- Joins the magnet ring of an outer-rotor motor to its shaft, and holds a sensor magnet on the axis.
- Datum: the sensor magnet's outer face; heights run into the motor.
- Sensor magnet: 6 mm diameter, 2.5 mm long. Steel close round it would weaken the field that is read.
- Shaft: 8 mm diameter, steel, starts at 2.5 mm; its bearing starts at 6.1 mm.
- Magnet ring: 71.4 mm bore, 73.4 mm outside, starts at 4.4 mm.
- Fixed bosses reach to 2.6 mm at 25 mm radius.
- Behind the hub is a plate with three 3 mm holes at 14.5 mm radius. Press and puller must reach it with the hub fitted.
- 1.15 Nm peak, about 2,050 rpm.
- 10,000 needed a year.

A380 isn't magnetic, so the sensor magnet can sit in the hub's own nose, ahead of the steel shaft, without a separate holder. At 10,000 a year a die casting gives web, rim, nose and windows in one shot. Only the bore, the sensor magnet's pocket and the rim's seat are turned, since they centre the magnets on the shaft.

The web is 1.3 mm thick and starts at 3.1 mm, which clears the fixed bosses by 0.5 mm. Six 19 mm windows on a 22 mm radius leave 3 mm spokes. They open from 12.5 to 31.5 mm radius, so the tools reach the plate's holes, and they lighten the rotor.

The bore grips about 3 mm of shaft. Peak torque puts 1,150 / 4 = 290 N on some 75 mm², or 4 MPa, so the press fit is backed by retaining compound.

The model, in CadQuery:

```python
"""Hip rotor hub. Z runs into the motor, as the brief's heights do, but the sensor magnet's outer face lies at Z = 5.3."""

import math
import cadquery as cq

MAGNET_Z, SHAFT_Z, WEB_Z, WEB_T = 5.3, 7.8, 8.4, 1.3  # face of the sensor magnet; end of the rotor shaft; web of the rotor hub
PLATE_Z = 11.4
AIR_GAP = 0.4
MAGNET_T = 1.3
IRON_T = 1
ROTOR_BEARING = (8, 16, 4)
SCREW_ANGLES = range(30, 360, 60)
HIP = dict(stator=(68, 8))
KNEE = dict(stator=(60, 10))
SIZES = {"hip": HIP, "knee": KNEE}


def polar(r, angle):
    return r * math.cos(math.radians(angle)), r * math.sin(math.radians(angle))


SENSOR_MAGNET = (6, 2.5)


def iron_r(size):
    """Inner radius of the rotor's back iron."""
    return SIZES[size]["stator"][0] / 2 + AIR_GAP + MAGNET_T


def hub_profile(size, stock=0.0):
    """Rim, web and bore; with stock, as cast. Its nose holds the sensor magnet in aluminium, ahead of the steel shaft."""
    r, top, bore, nose = iron_r(size), WEB_Z + WEB_T, ROTOR_BEARING[0] / 2 - 0.015, SENSOR_MAGNET[0] / 2 + 0.05
    seat = [(r - 0.03, top), (r - 0.03, PLATE_Z - 0.3), (r - 0.33, PLATE_Z)]
    hole = [(bore + 0.3, PLATE_Z), (bore, PLATE_Z - 0.3), (bore, SHAFT_Z - 0.1), (nose, SHAFT_Z - 0.1), (nose, MAGNET_Z)]
    if stock:
        seat = [(r + stock, top), (r + stock - 0.1, PLATE_Z)]
        hole = [(nose - stock, PLATE_Z), (nose - stock - 0.2, WEB_Z), (nose - stock, MAGNET_Z)]
    return [
        (4.4, MAGNET_Z), (6, WEB_Z), (r + IRON_T, WEB_Z), (r + IRON_T, top), *seat,
        (r - 1.4, PLATE_Z), (r - 1.6, top), (6.2, top), (5.2, PLATE_Z), *hole,
    ]


HUB_WINDOWS = {"hip": (19, 22), "knee": (17, 20)}  # diameter, and radius of their circle
size = "hip"
stock = 0.0

window_d, window_r = HUB_WINDOWS[size]
windows = (
    cq.Workplane("XY")
    .pushPoints([polar(window_r, a) for a in SCREW_ANGLES])
    .circle(window_d / 2)
    .extrude(12)
)

hub = (
    cq.Workplane("XZ")
    .polyline(hub_profile(size, stock))
    .close()
    .revolve(360, (0, 0, 0), (0, 1, 0))
    .cut(windows)
)

result = hub
```
